The cargo pod of a drone has a thin plastic tub that can't carry its load. Two cross members take the weight from the floor to the pod's side mounts and handles.

Measured from the tub's rim plane and centre line:
- Inside, the tub is 303.5 mm to each side at the rim, narrows at 3° a side, and is 136.5 mm deep with 20.5 mm corners.
- The floor panel's underside is at −121.4 mm.
- Mounts sit at 275 to 299 mm each side. From −36 mm down they are forked, with a 10.2 mm gap, 22 mm deep, crossed by a 6 mm dowel at ±287, −47.1 mm.
- M5 handle screws enter square to the sides at −85 mm.
- A 400 mm wide crate stands between the sides. In flight its 32 kg at 3 g can put 740 N on one member.
- On landing, each mount of the front member is pushed along the pod with 620 N, at −24 mm.
- Forty a year.

The member is a flat U, so it is cut by water jet from 10 mm 7075-T6 plate, which at its nominal thickness fits the mounts' forks with 0.1 mm of glue each side. Rolled plate can be 0.3 mm thicker and then won't enter the 10.2 mm gap, so where it is over size the top 23 mm of each upright is milled to 10 mm. Its outer edge follows the tub, corners included.

The bottom bar fills the 15 mm under the floor. With 740 N spread over the crate's 400 mm, and 574 mm between the dowels, it bends with 69 N m: 69,000 / 375 = 184 MPa, a factor of 2.5 to yield. On landing, 620 N bends each front upright over 89 mm, down to the inside corner: 55,200 / 374 = 148 MPa. The same push, 105 mm above the middle of the bottom bar, twists the bar beside each corner: 65,100 / (0.231 × 15 × 10²) = 188 MPa in shear. 6061-T6 yields at about 159, so a front member of that alloy could stay twisted after such a landing, for the plastic tub can't be counted on to help. That is why the plate is 7075-T6: it yields at about 270 MPa in shear, a factor of 1.4.

The uprights end at −36.1 mm, just under the mounts. They are 22 to 26.5 mm wide, which leaves 550 mm between them for the crate and enough depth for the handle threads, tapped 15 mm into the edge. The dowel holes are reamed to 6.03 mm. The inside corners have a radius of 8 mm.

The model, in CadQuery:

```python
"""Pod hoop. Takes the cargo's weight from the floor to the pins and the handles."""

import math
import cadquery as cq

BOND = 0.1
POD_HALF, POD_H, POD_R, POD_T, POD_DRAFT = 305, 138, 22, 1.5, 3
HOOP_T = 10  # 7075-T6 plate; where it is thicker, the top 23 of each upright is milled to this
HOOP_RIM = 15
POD_PIN_Z = -24
POD_PIN_SEAT = 299
PIN_BOSS, BOSS_FORK = (20, 24, 24), 22  # holds a pin and straddles the hoop
HANDLE_Z = -85
FLOOR_Z = -POD_H + POD_T + BOND + HOOP_RIM
BOTH = (1, -1)
PITCH = {3: 0.5, 4: 0.7, 5: 0.8, 6: 1, 8: 1.25, 14: 2, 16: 1}


def sin(a):
    return math.sin(math.radians(a))


def cos(a):
    return math.cos(math.radians(a))


def tan(a):
    return math.tan(math.radians(a))


def pod_side(z):
    return POD_HALF - abs(z) * tan(POD_DRAFT)


def tapped_hole(d, depth, at, along):
    """A blind thread; it gets its core hole three pitches deeper."""
    lead = 3
    plane = cq.Plane(origin=at, xDir=(0, 0, 1), normal=along)
    thread = cq.Workplane(plane).workplane(offset=-lead).circle(d / 2).extrude(depth + lead)
    core = cq.Workplane(plane).circle(round(d - PITCH[d], 1) / 2).extrude(depth + 3 * PITCH[d])
    return thread.union(core)


HOOP_TOP, BOSS_Y = POD_PIN_Z - PIN_BOSS[2] / 2 - BOND, POD_PIN_SEAT - PIN_BOSS[1] / 2
FORK_PIN_Z = HOOP_TOP - BOSS_FORK / 2

inset = POD_T + BOND
bottom = -POD_H + inset
top_x = pod_side(HOOP_TOP) - inset / cos(POD_DRAFT)
bottom_x = pod_side(bottom) - inset / cos(POD_DRAFT)

opening = (
    cq.Workplane("XY")
    .center(0, FLOOR_Z + 100)
    .rect(2 * (POD_PIN_SEAT - PIN_BOSS[1]), 200)
    .extrude(HOOP_T, both=True)
    .edges("|Z")
    .fillet(8)
)

hoop = (
    cq.Workplane("XY")
    .polyline([(top_x, HOOP_TOP), (-top_x, HOOP_TOP), (-bottom_x, bottom), (bottom_x, bottom)])
    .close()
    .extrude(HOOP_T / 2, both=True)
    .edges("|Z and <Y")
    .fillet(max(POD_R - inset, 8))
    .cut(opening)
)

# reamed holes for the fork pins
hoop = hoop.cut(
    cq.Workplane("XY")
    .pushPoints([(s * BOSS_Y, FORK_PIN_Z) for s in BOTH])
    .circle(6.03 / 2)
    .extrude(HOOP_T, both=True)
)

# threads for the handle screws, square to the drafted sides
for s in BOTH:
    at = (s * (pod_side(HANDLE_Z) - inset * cos(POD_DRAFT)), HANDLE_Z + inset * sin(POD_DRAFT), 0)
    hoop = hoop.cut(tapped_hole(5, 15, at, (-s * cos(POD_DRAFT), sin(POD_DRAFT), 0)))

result = hoop
```
